- Hard point inside a drone's rear belly that takes the screws of the tail leg.
- Position: y aft from the middle of the lift rotors, z up from the ground. Its centre is at x 0, y 693.
- Frames stand ahead and behind, with faces at y 663.5 and 722.5.
- Below it is the fuselage skin, 1.5 mm thick, with its outside at about z 253 on the centre line and curving up to the sides. The skin's two halves meet on that line.
- Cables run above z 281.
- Leg: four M3 screws from below, at x ±12 and 24 mm ahead of and behind the centre. Its top plate ends at y 722.
- Load: 220 N upward at the foot, at y 799, in a landing.
- The leg is exchanged when damaged. 200 blocks a year.

The foot stands behind the block, so a landing levers the leg about the rear edge of its plate. The front screws then pull with 220 x 77 / 53 = 320 N, or 160 N each. Threads cut in plastic would wear with each change of leg, so the 4 mm holes take knurled M3 brass inserts, melted in.

The underside has to match a doubly curved belly. Printing in ASA gives that shape without a tool. The flat top lies on the print bed, so no supports are needed.

The block is 58.8 mm long and fills the bay between the frames, less 0.1 mm of glue at each end, so both frames share the load. At 35 mm wide it bridges the seam and ties both skin halves together. A 13.6 x 44 mm window saves material and leaves about 3 mm of wall beside each insert.

The model, in build123d:

```python
"""Tail block."""

import math
from functools import cache
from build123d import *

GLUE = 0.2  # bond line between a skin and what it covers
SKIRT, SEAM_DRAFT = 3, 0.025  # how far a form tool runs on past the rim; the fuselage's slope beside its seam
HULL = ((-470, 21.5, 273.5, 316.5, 295, 2, 2), (-453, 30, 265, 325, 295, 2, 2), (-440, 36.5, 258.5, 331.5, 295, 2, 2),
        (-400, 55, 244, 351, 297, 2.3, 2.3), (-338, 77, 231, 374, 302, 2.6, 2.6), (-250, 97, 220, 398, 311, 2.7, 2.9),
        (-110, 109, 214, 417, 323, 2.8, 3.2), (20, 109, 213, 420, 325, 2.8, 3.2), (130, 103, 216, 410, 324, 2.8, 3.1),
        (255, 92, 222, 392, 318, 2.8, 3), (490, 67, 238, 359, 302, 2.7, 2.7), (750, 38, 258, 327, 293, 2.4, 2.4),
        (850, 28, 267, 320, 294, 2.2, 2.2), (965, 16, 280, 314, 297, 2, 2))
WALL = 1.5
TAIL_LEG_TOP = (693, 38, 11)
TAIL_LEG_BOLTS = (24, 48)
TAIL_BLOCK = (35, 59, 268)


def sin(degrees):
    return math.sin(math.radians(degrees))


def cos(degrees):
    return math.cos(math.radians(degrees))


def corners(x, y):
    return [(i * x / 2, j * y / 2) for j in (-1, 1) for i in (1, -1)]


def between(rows, at):
    """The row at any station, on smooth curves through the given rows."""
    k = min(max(sum(row[0] <= at for row in rows) - 1, 0), len(rows) - 2)
    step = rows[k + 1][0] - rows[k][0]
    t = (at - rows[k][0]) / step

    def slope(i, n):
        spans = [(b[0] - a[0], (b[n] - a[n]) / (b[0] - a[0])) for a, b in zip(rows[max(i - 1, 0):i + 1], rows[max(i, 1):i + 2])]
        (h0, m0), (h1, m1) = spans[0], spans[-1]
        return (m0 * h1 + m1 * h0) / (h0 + h1)

    return [(1 + 2 * t) * (1 - t) ** 2 * rows[k][n] + t * t * (3 - 2 * t) * rows[k + 1][n] + step * t * (1 - t) * ((1 - t) * slope(k, n) - t * slope(k + 1, n)) for n in range(1, len(rows[0]))]


def girth(rows, y, angle, wall=0):
    """A point of a lofted body, or wall inside it: angle is 0 on top, 90 at the widest line, 180 underneath."""
    row, ahead = between(rows, y), between(rows, y + 1)
    half, bottom, top = (row[n] + way * wall * math.hypot(1, ahead[n] - row[n]) for n, way in enumerate((-1, 1, -1)))
    height, full = (top - row[3], row[4]) if angle <= 90 else (row[3] - bottom, row[5])
    reach = (abs(sin(angle)) ** full + abs(cos(angle)) ** full) ** (-1 / full)
    x = half * sin(angle) * reach
    return Vector(x, y, row[3] + height * cos(angle) * reach - SEAM_DRAFT * abs(x) * cos(angle) ** 9)


def shut(edge, *points):
    """The edge, closed through the points."""
    return Wire([edge, *Wire.make_polygon([edge @ 1, *points, edge @ 0], close=False).edges()])


@cache
def hull_body(wall=0, whole=True):
    """The plain fuselage, or the room wall inside it; if not whole, its left half with a skirt."""
    sections, count, ends = [], 32, (HULL[0][0], HULL[-1][0])
    for k in range(count + 1):
        y = ends[0] + (ends[1] - ends[0]) * (k / count) ** 1.25
        points = [girth(HULL, y, angle, wall) for angle in range(0, 181, 15)]
        pace = (points[1] - points[0]).length
        flank = Edge.make_spline(points, [Vector(way * pace, 0, -1.2 * SEAM_DRAFT * pace) for way in (1, -1)], parameters=list(range(13)), scale=False)
        past = SKIRT + wall
        sections.append(Wire([flank, flank.mirror(Plane.YZ)]) if whole else shut(flank, points[-1] + (-past, 0, -0.15), points[0] + (-past, 0, 0.15)))
    return Solid.make_loft(sections)


LINING = WALL + GLUE  # the block's underside lies this far inside the fuselage's outer surface


def pierce(rounds=(), windows=(), corner=2):
    """Takes round holes (place, d) and windows (place, size) out of the sketch in hand."""
    for at, d in rounds:
        add(Pos(*at) * Face(Wire.make_circle(d / 2)), mode=Mode.SUBTRACT)
    for at, size in windows:
        window = Face.make_rect(*size)
        add(Pos(*at) * (window.fillet_2d(corner, window.vertices()) if corner else window), mode=Mode.SUBTRACT)


def hard_point(plan, y, top, bolts, d, window):
    """A block on the inside of the belly, with four holes."""
    with BuildPart() as point:
        with BuildSketch(Plane.XY.offset(top)):
            with Locations((0, y)):
                add(plan)
            pierce([((i, y + j), d) for i, j in corners(*bolts)], [((0, y), window)], 3)
        extrude(amount=-40)
        add(hull_body(LINING), mode=Mode.INTERSECT)
    return point.part


with BuildSketch() as plan:
    RectangleRounded(TAIL_BLOCK[0], TAIL_BLOCK[1] - GLUE, 2)

result = hard_point(plan.sketch, TAIL_LEG_TOP[0], TAIL_BLOCK[2], TAIL_LEG_BOLTS, 4, (TAIL_LEG_BOLTS[0] - 10.4, TAIL_LEG_BOLTS[1] - 4))
```
